A silicone thimble collects semen from a bird, and this part is the rigid sleeve round it. After each use the operator pulls sleeve and thimble out of the robot by hand, parts them, boils both and puts them back.

- Thimble: 42 mm long below its flange, 10.2 mm outside at the flange and 9.4 at the tip. The flange is 11.2 mm across and rests on the sleeve's inner end. The thimble must stay in by its own grip, and its tip must not stick out.
- Holder in the robot: a 12.3 mm bore, 20 mm deep including the 1 mm flange, with a rubber ring of 12 mm inside diameter that grips the sleeve.
- At least 20 mm must show for the fingers.
- The mouth touches a live bird. Ten a year.

Boiling and contact with a bird call for stainless steel, and 304 comes as drawn tube, so there is little to machine. With 12 mm outside it fits the rubber ring. A 10 mm bore squeezes the thimble's 10.2 mm root by 0.1 mm a side, enough to hold it and still let it be pushed out for washing. That leaves a 1 mm wall.

The length is 44 mm. It covers the 42 mm thimble with 2 mm over at the mouth, and with 19 mm in the holder it shows 25 mm to the fingers. Both ends are faced and chamfered 0.3 mm inside and out, so they don't cut the rubber ring, the thimble or the bird. Polishing leaves no scratches for residue. There are no grooves or threads to clean.

The part in FreeCAD (millimetres):

```python
"""Tail tube."""

import FreeCAD as App
import Part
from FreeCAD import Vector

TUBE_D = 12
TUBE_BORE = 10
TUBE_L = 44
TUBE_CHAMFER = 0.3

tube = Part.makeCylinder(TUBE_D / 2, TUBE_L)
tube = tube.cut(Part.makeCylinder(TUBE_BORE / 2, TUBE_L))
rims = [e for e in tube.Edges if isinstance(e.Curve, Part.Circle)]
tube = tube.makeChamfer(TUBE_CHAMFER, rims)

result = tube
Part.show(result)
```
